Each of a toy quadcopter's four motors sits in an open pod and needs something to keep it there, against 0.18 N of thrust and about 13 N when the craft lands upside down from 1 m; 600,000 are needed a year. Taking z = 0 at the motor's top face, the pod is 9.9 mm across, ends at z = -0.1, and has three barbs 120 degrees apart, 2 mm wide and 0.4 mm proud, with flat undersides at z = -3; three spokes up to 3 mm wide leave the pod midway between the barbs, their tops also at z = -3. A bearing 2.4 mm across and 0.6 mm high and a 0.8 mm shaft stand in the middle, and a pry fork must pass under the propeller's hub, which starts at z = 1.8.

The cap is pushed on and must spring over the barbs, so it is polypropylene. Its top is 0.8 mm thick and leaves 1 mm under the hub for the fork. A 3.6 mm hole clears bearing and shaft.

Three lugs, each 74 degrees wide and 0.75 mm thick, reach down between the spokes. A hook inside each catches under a barb with an overlap of about 0.4 mm. At 13 N, each carries 4.3 N on roughly 0.8 mm², or 5.4 MPa. The hooks have 0.2 mm of play below the barbs. The lugs press lightly on the barbs' corners, which reach 5.44 mm from the axis where the lugs' inner wall is at 5.38 mm, so that the cap doesn't buzz.

Inward hooks would normally call for moving cores. Here, slits in the top let blades of the mould reach their catch faces. A plain straight-pull tool is enough, which matters at 600,000 a year.

The part in CadQuery (millimetres):

```python
"""Motor cap. The motor's top face, which is the brief's z = 0, lies at z = 19.4 here."""

import math
import cadquery as cq

POD_D, POD_Z0, POD_Z1 = 9.6, 1.5, 19.3
SPOKE_TOP = (16.4, 21.5)             # at the pod and at the spokes' outer ends
BARB_W = 2
BARB_PLAY = 0.2
CAP_T, LUG_R, LUG_T, LUG_Z, LUG_ANGLE = 0.8, 5.35, 0.75, 15.1, 74
CAP_HOLE = 3.6                       # clears the motor's shaft
MOTOR_L = 16
MOTOR_Z = 3.4
MOTOR_TOP = MOTOR_Z + MOTOR_L


def lean(height, angle):
    """How far a drafted wall leans over that height."""
    return height * math.tan(math.radians(angle))


def polar(radius, angle):
    return radius * math.cos(math.radians(angle)), radius * math.sin(math.radians(angle))


def level(z):
    return cq.Workplane("XY", origin=(0, 0, z))


def pod_r(z):
    """The pod is widest where the spokes' tops meet it."""
    return POD_D / 2 + lean(SPOKE_TOP[0] - POD_Z0 - abs(z - SPOKE_TOP[0]), 0.55)


def cap_windows():
    """The slits in the cap's top through which the mould forms its hooks."""
    base = level(SPOKE_TOP[0] - BARB_PLAY)
    height = MOTOR_TOP + CAP_T - SPOKE_TOP[0] + 1
    slits = base.polarArray(LUG_R, 0, 360, 3).rect(3, BARB_W + 0.4).extrude(height)
    return base.circle(LUG_R).circle(LUG_R - 1).extrude(height).intersect(slits)


def make_motor_cap():
    top, outer, catch, grip = MOTOR_TOP + CAP_T, LUG_R + LUG_T, SPOKE_TOP[0] - BARB_PLAY, pod_r(SPOKE_TOP[0]) - 0.03
    part = (
        cq.Workplane("XZ")
        .polyline([(0, MOTOR_TOP), (LUG_R, MOTOR_TOP), (LUG_R + 0.05, LUG_Z), (outer + 0.05, LUG_Z), (outer - 0.03, top), (0, top)])
        .close()
        .revolve(360, (0, 0, 0), (0, 1, 0))
        .faces(">Z").edges().fillet(1.2)
    )
    # three lugs are left, between the spokes
    gap = 120 - LUG_ANGLE
    height = top - LUG_Z
    core = cq.Solid.makeCone(pod_r(POD_Z1), pod_r(POD_Z1) - lean(height, 0.6), height, cq.Vector(0, 0, LUG_Z))
    wedge = (
        level(LUG_Z)
        .polyline([(0, 0), polar(2 * outer, -gap / 2), polar(2 * outer, gap / 2)])
        .close()
        .extrude(height, taper=-0.6)
        .cut(cq.Workplane(obj=core))
    )
    for angle in (60, 180, 300):
        part = part.cut(wedge.rotate((0, 0, 0), (0, 0, 1), angle))
    part = part.cut(cap_windows())
    # a hook with a lead-in inside each lug; the lug presses on the barb's corners, so that the cap doesn't buzz
    hook = (
        cq.Workplane("XZ")
        .polyline([(LUG_R + 0.1, LUG_Z), (LUG_R + 0.2, LUG_Z), (LUG_R + 0.2, catch), (grip, catch), (grip, catch - 0.3)])
        .close()
        .extrude(BARB_W / 2, both=True)
    )
    for angle in (0, 120, 240):
        part = part.union(hook.rotate((0, 0, 0), (0, 0, 1), angle))
    return part.cut(level(MOTOR_TOP).circle(CAP_HOLE / 2).extrude(CAP_T))


result = make_motor_cap()
```
